This rod carries an etcher's upper electrode through the lid, so that the operator can slide it 160 mm by hand while the chamber is under vacuum. Its datum is the top of the electrode's hub, which has an M10×1 thread 8 mm deep, right through to the plasma side; above it the rod runs through a PEEK guide, an O-ring of 18.5 bore and 3.5 cord, a bronze guide of 19.08 bore and a contact band made for 19 mm, and the nut over them ends 82 mm above the datum when the electrode is parked. A stop collar 14 mm high must fit above the travel, the parked rod may reach 300 mm at most, it carries about 40 N and the RF return current, and 20 are needed a year.

The guides and the contact band call for a 19 mm rod. I take 20 mm bar of 304L, turn it, and grind and polish the length above the hub. The O-ring slides there under vacuum, and turning marks would leak and wear it.

Guides, travel and collar add up to 82 + 160 + 14 = 256 mm. The rod is 284 long above the hub, which leaves 28 mm to hold when the electrode is down, and stays under the limit of 300.

The lower end has an M10×1 thread on a spigot 8 mm long, so it ends flush with the electrode's face. An undercut of 8.4 diameter lets the shoulder seat squarely on the hub. That face aligns the electrode and, with the thread, carries the current.

The top edge is chamfered, so that collar and guides slip on without cutting the seal.

The part in CadQuery (millimetres):

```python
"""Anode stem."""

import cadquery as cq

STEM_D = 19
STEM_TOP = 298
ANODE_T = 6
ANODE_Z = 6


def turned(profile):
    """A profile of (diameter, z), revolved about z."""
    return (
        cq.Workplane("XZ")
        .polyline([(d / 2, z) for d, z in profile])
        .close()
        .revolve(360, (0, 0, 0), (0, 1, 0))
    )


top = STEM_TOP - ANODE_Z - ANODE_T - 2
stem = turned([(0, -8), (8.6, -8), (10, -7.3), (10, -2), (8.4, -2), (8.4, 0), (STEM_D, 0), (STEM_D, top - 2), (STEM_D - 1.5, top), (0, top)])

result = stem
```
